- Backbone of a towable digger, and its main oil tank: at least 9 l inside. 1,000 a year.
- Datum: the upright kingpin's axis; distances run back toward the engine.
- At 0, a kingpin sleeve of 56 mm diameter passes upright through it. The swinging bracket leaves 100 mm across and 150 mm in height there.
- Cross beams, 100 mm wide, underneath at 198 and 822.
- Return filter from above at 285, reaching 65 mm into the oil. Its 36 mm thread screws into a separate boss, 15 mm thick, welded on top of the backbone; the hole below only has to clear it.
- Hollow seat post on top at 408 and suction sump below at 1,008, both open to the oil.
- Filler pipe, 33.7 mm, into the near side at 708.
- Engine deck on top from 1,060 to 1,216; towing tongue underneath from 1,200, needing at least 120 mm of overlap.
- Bending from the arm: up to 9 kN m between kingpin and front beam.
- Works outdoors; must not leak.

A closed tube can be beam and tank at once, so this is one length of S355 box section, 80 x 120 x 5 mm, sawn and drilled in a jig. It fits the bracket's 100 x 150 mm opening and stands on its short side, where it is stiffest against the arm.

Length is 1,380 mm, from 35 mm in front of the kingpin to 1,345 mm behind it. That gives the tongue 145 mm of overlap. The inside, 70 x 110 mm, holds 10.6 l, or about 10.3 l with the sleeve in place.

9 kN m on a section of 60 cm³ gives 150 MPa. The 56 mm hole takes much of the top and bottom walls, so the sleeve must be welded in all round, and that spot needs testing.

The other openings stay small: 38 mm for the filter, 30 mm to post and sump, 34 mm for the filler. The ends are left open for welded caps.

CAD program (OpenSCAD, mm):

```openscad
// Spine.

$fn = 96;

MAIN_TUBE = [80, 120, 5, 7.5];
BOSS_D = 56;
SPINE_START = -35;
SPINE_END = 1345;
SPINE_HALF = MAIN_TUBE[0] / 2;
POST_X = 408;
FILLER_X = 708;
FILTER_X = 285;
FILTER_HOLE = 38;
OIL_HOLE = 30;
FILLER_HOLE = 34;
SUMP_X = 1008;

half = MAIN_TUBE[1] / 2;
wall = MAIN_TUBE[2];
eps = 0.01;

module rounded_rect(w, h, r) {
    offset(r = r) offset(delta = -r) square([w, h], center = true);
}

// Box section along x.
module box_tube(section, start, end) {
    w = section[0];
    h = section[1];
    wall = section[2];
    r = section[3];
    translate([start, 0, 0])
        rotate([90, 0, 90])
            linear_extrude(height = end - start)
                difference() {
                    rounded_rect(w, h, r);
                    rounded_rect(w - 2 * wall, h - 2 * wall, r - wall);
                }
}

// Cutter through one wall, along z from the origin.
module wall_hole(d) {
    translate([0, 0, -eps]) cylinder(d = d, h = wall + 2 * eps);
}

difference() {
    box_tube(MAIN_TUBE, SPINE_START, SPINE_END);
    cylinder(d = BOSS_D, h = 2 * half + 2 * eps, center = true);
    translate([FILTER_X, 0, half - wall]) wall_hole(FILTER_HOLE);
    translate([POST_X, 0, half - wall]) wall_hole(OIL_HOLE);  // into the seat post
    translate([SUMP_X, 0, -half]) wall_hole(OIL_HOLE);  // into the sump
    translate([FILLER_X, -SPINE_HALF, 0]) rotate([-90, 0, 0]) wall_hole(FILLER_HOLE);
}
```
